- The owner presses this to start a pool cleaner. It also keeps water out of the electronics below.
- Heights are z in mm from the pool floor; x runs along the cleaner.
- Below: a plastic tower with its top at z = 153.4. A cup in it at x = 15 is 11 across, with its floor at z = 148.9 and a 5.5 hole in that floor. A locating hole of 1.8, 1.2 deep, lies at x = 6.8.
- In the cup stands a steel sleeve, 8.5 outside, 7.5 inside, 4.5 long.
- Under the hole: a switch whose top is at z = 147.1.
- Above: a deck 2.5 thick, underside z = 156, with an opening from x = 4.6, up to 21.3 wide. From x = 24 on the opening belongs to another part.
- 2 m of water, chlorine, sun, wet fingers.
- 50,000 a year.

Seal and button in one piece call for rubber. Silicone is pressed to shape, stays soft and stands sun.

The seal is a bung, 11.5 across with an 8.4 bore. Its wall of 1.55 is squeezed into the 1.25 between sleeve and cup, about a fifth. The sleeve backs it up, so the rubber can't shrink away inward. A shoulder above shuts the sleeve in.

The bung is 3.2 long and ends 1.3 above the cup's floor, to leave room for its growth. Rubber keeps its volume: a ring of 48.5 mm² squeezed into 38.3 mm² grows from 3.2 long to about 4, and the cup is 4.5 deep. A bung 4 long would grow to about 5.1 and push the pad, and the plunger with it, up by about 0.5.

Over the bore the top is a diaphragm 1.4 thick with a 4 mm plunger, which ends 0.45 above the switch. At 2 m the water pushes on the diaphragm with about 55 mm² x 0.0196 MPa = 1.1 N. The switch must need clearly more than that; this is to be tested.

A flange 2.6 high fills the gap under the deck, which holds the bung down. A small peg in the locating hole stops the pad from turning. The power sign is sunk 0.25 into the top.

The part in build123d (millimetres):

```python
"""Button pad."""

import functools
import math
from build123d import *

WALL = 2.5
DECK_TOP = 158.5
PAD = [(5, 2.6), (14, 10.3), (43.5, 9.8)]
PAD_TOP = 159
PAD_SEAM = 24
BUTTON_X = 15
PAD_PEG = (6.8, 0)
BUTTON_BORE = 11
SLEEVE = (7.5, 8.5, 4.5)
MAST_TOP = 153.4
BOARD_T = 1.6
PANEL_Z = 140.5
SWITCH_H = 5  # tactile switch 6 x 6


def polygon(points, r=0.0):
    face = Face(Wire.make_polygon(points))
    return face.fillet_2d(r, face.vertices()) if r else face


def oblong(x0, x1, y0, y1, r=0.0):
    return polygon([(x0, y0), (x1, y0), (x1, y1), (x0, y1)], r)


def tapered(face, root, tip, draft=1.0):
    """The face, drawn from height root to height tip, and narrowing on the way."""
    face, way = Pos(0, 0, root) * face, Vector(0, 0, tip - root)
    face = face if face.normal_at().dot(way) > 0 else -face
    return Solid.extrude_taper(face, way, draft) if draft else Solid.extrude(face, way)


def pad(face, root, tip, draft=1.0, at=(Location(),), mode=Mode.ADD):
    solid = tapered(face, root, tip, draft)
    add([place * solid for place in at], mode=mode)


def pocket(face, mouth, floor, draft=1.0, at=(Location(),)):
    pad(face, mouth, floor, draft, at, Mode.SUBTRACT)


def boss(spots, d, root, tip, draft=1.0, mode=Mode.ADD):
    """Round bosses, d across at the tip."""
    h, way = abs(tip - root), (0, 0, tip - root)
    planes = [Plane((x, y, root), z_dir=way) for x, y in spots]
    add([Solid.make_cone(d / 2 + h * math.tan(math.radians(draft)), d / 2, h, p) if draft else Solid.make_cylinder(d / 2, h, p) for p in planes], mode=mode)


def bore(spots, d, mouth, floor, draft=0.0):
    boss(spots, d, mouth, floor, draft, Mode.SUBTRACT)


def pad_plan(out):
    (x0, y0), (x1, y1), (x2, y2) = PAD
    face = polygon([(x0 - out, -y0 - out / 2), (x1 - out / 2, -y1 - out), (x2 + out, -y2 - out), (x2 + out, y2 + out), (x1 - out / 2, y1 + out), (x0 - out, y0 + out / 2)])
    face = face.fillet_2d(2.5 + out, face.vertices().group_by(Axis.X)[2])
    return face.fillet_2d(8, [v for v in face.vertices() if abs(v.X - x1 + out / 2) < 0.01])


CUP_FLOOR = MAST_TOP - SLEEVE[2]


@functools.cache
def make_button_pad():
    """The power button. Its bung seals the mast, and the deck lies on its flange."""
    button, end = [(BUTTON_X, 0)], PAD_SEAM - 0.2
    with BuildPart() as rubber:
        pad(pad_plan(0), MAST_TOP, PAD_TOP, 0)
        pocket(oblong(end, 50, -14, 14), MAST_TOP, PAD_TOP, 0)
        chamfer(rubber.edges().group_by(Axis.Z)[-1], 0.5)
        pad(oblong(8, end - 0.5, -12.6, 12.6, 2), MAST_TOP, DECK_TOP - WALL, 0)  # flange
        boss([PAD_PEG], 1.86, MAST_TOP, MAST_TOP - 1, 0)
        boss(button, BUTTON_BORE + 0.5, MAST_TOP, CUP_FLOOR + 1.3, 0)  # the bung, squeezed a fifth between sleeve and cup, with room below to grow longer
        bore(button, SLEEVE[1] - 0.1, CUP_FLOOR, MAST_TOP)
        bore(button, SLEEVE[0] - 0.3, MAST_TOP, MAST_TOP + 1.2)  # the sleeve is shut in between this shoulder and the cup's floor
        bore(button, SLEEVE[1] - 0.1, MAST_TOP + 1.2, PAD_TOP - 1.4)
        boss(button, 4, PAD_TOP - 1.4, PANEL_Z + BOARD_T + SWITCH_H + 0.45)
        with BuildSketch(Plane.XY.offset(PAD_TOP)):  # the moulded sign for power
            with Locations(*button):
                Circle(4)
                Circle(3.3, mode=Mode.SUBTRACT)
                with Locations((-3.5, 0)):
                    Rectangle(3, 2.8, mode=Mode.SUBTRACT)
                with Locations((-2.2, 0)):
                    Rectangle(4.6, 0.7)
        extrude(amount=-0.25, mode=Mode.SUBTRACT)
    return rubber.part


result = make_button_pad()
```
